Design the catch that holds a contact pin inside a moulded solar connector.
- Datum: a step in the plastic bore, facing the rear. The catch is pushed in from the rear against it and must then stay by itself.
- Bore behind the step: 7.45 mm as far as 2.2 mm, then widening 0.6° a side as far as 5.7 mm. Bore ahead of it: 6.9 mm or more for 6.9 mm.
- Pin: comes from the rear at any angle of turn, by hand. Its collar is 5.6 mm across, with a 45° ramp in front and a square rear face that ends up 7.2 mm ahead of the step. Behind the collar the shank is 4.6 mm.
- Load: plugging pushes the pin backward with 30 N. End play under 0.5 mm.
- The body is polyamide, which swells when damp. The catch touches live metal but carries no current.
- -40 to +90 °C, 25 years; 2,000,000 a year.

Four springs, one on each side of a rounded square band, catch the collar however the pin is turned. The band is 6.2 mm across inside, so the collar passes with 0.3 mm a side.

Each spring is 0.25 × 1.8 × 6.5 mm and leans in 7° to lie on the shank, with its tip 0.4 mm behind the collar. That is how it is drawn; it must be made to lean 1.5° further, 8.5° when free, so that it presses on the shank. Plugging loads it end-on: it buckles at π² × 190,000 × 0.00234 / (4 × 6.5²) = 26 N, so four hold 104 N against 30. Lifting over the collar moves the tip 0.67 mm from its free place and takes the steel past 1,100 MPa, so it is hard 301 strip.

Four teeth lean out 35° toward the rear and bite about 0.24 mm into the bore. They slide in forward but dig in when pushed back.

A progressive die cuts, bends and curls it. Inside bends are at least 1 mm, four thicknesses, so the hard strip doesn't crack. An open seam lets the band spring against the bore. The band is 7.53 mm across its corners, and to enter 7.45 mm its girth must shrink by π × 0.08 = 0.25 mm. With a seam of 0.1 mm the ends would meet first, so it is 0.4 mm, and 0.15 mm stays open in the bore.

The part in OpenSCAD (millimetres):

```openscad
// Retaining ring. Its springs lean in toward the front, press on the shank and catch the collar; its teeth lean out toward the rear and bite the bore.
// The springs are drawn as they lie on the shank; free, they lean in 1.5 degrees further.

$fn = 96;
eps = 0.01;

RING_T = 0.25;
RING_AF = 6.7;
RING_SIDE = 2;
RING_L = 2.2;
SEAM = 0.4;  // when free; the bore closes it by 0.25
SPRING_L = 6.5;
SPRING_W = 1.8;
SPRING_ANGLE = 7;
TOOTH_L = 0.7;
TOOTH_W = 1.6;
TOOTH_ANGLE = 35;
TAB_ROOT = 0.2;
TAB_BEND_R = 1.25;
RING_CORNER_R = (RING_AF - RING_SIDE) / 2;
RING_R = RING_SIDE / sqrt(2) + RING_CORNER_R;

// A run is a length straight on, or [radius, angle] of a bend, positive to the left.
RING = [[RING_CORNER_R, 45], RING_SIDE, [RING_CORNER_R, 90], RING_SIDE,
        [RING_CORNER_R, 45 - SEAM / 2 / RING_CORNER_R * 180 / PI]];
// The tabs' roots reach eps into the ring.
SPRING = [TAB_ROOT + eps, [TAB_BEND_R, SPRING_ANGLE], SPRING_L];
TOOTH = [TAB_ROOT + eps, [TAB_BEND_R, -TOOTH_ANGLE], TOOTH_L];

// The station [x, y, heading] at fraction t of a run.
function move(run, from, t) =
    is_list(run)
    ? let (r = sign(run[1]) * run[0], a = from[2], b = a + run[1] * t)
      [from[0] + r * (sin(b) - sin(a)), from[1] + r * (cos(a) - cos(b)), b]
    : [from[0] + run * t * cos(from[2]), from[1] + run * t * sin(from[2]), from[2]];

// All stations along the runs.
function follow(runs, from, i = 0) =
    i == len(runs)
    ? [from]
    : let (run = runs[i], n = is_list(run) ? ceil(abs(run[1]) * $fn / 360) : 1)
      concat([for (k = [0 : n - 1]) move(run, from, k / n)],
             follow(runs, move(run, from, 1), i + 1));

// The section of a strip that starts so far below the origin.
module strip_section(runs, below, thickness) {
    path = follow(runs, [0, -below, 0]);
    polygon(concat(
        [for (p = path) [p[0], p[1]]],
        [for (i = [len(path) - 1 : -1 : 0])
            let (p = path[i])
            [p[0] - thickness * sin(p[2]), p[1] + thickness * cos(p[2])]]
    ));
}

// A tab that runs forward or back along the axis, on the flat so many degrees up from the bottom.
module tab(runs, width, turn, x, way) {
    rotate([turn, 0, 0])
        translate([x - way * eps, 0, 0])
            rotate([90, 0, 90 - 90 * way])
                linear_extrude(width, center = true)
                    strip_section(runs, RING_AF / 2, RING_T);
}

module ring() {
    translate([-RING_L, 0, 0])
        rotate([90, 0, 90])
            linear_extrude(RING_L)
                for (side = [0, 1])
                    mirror([side, 0])
                        strip_section(RING, RING_R, RING_T);
    for (turn = [45 : 90 : 315]) {
        tab(SPRING, SPRING_W, turn, 0, 1);
        tab(TOOTH, TOOTH_W, turn, -RING_L, -1);
    }
}

ring();
```
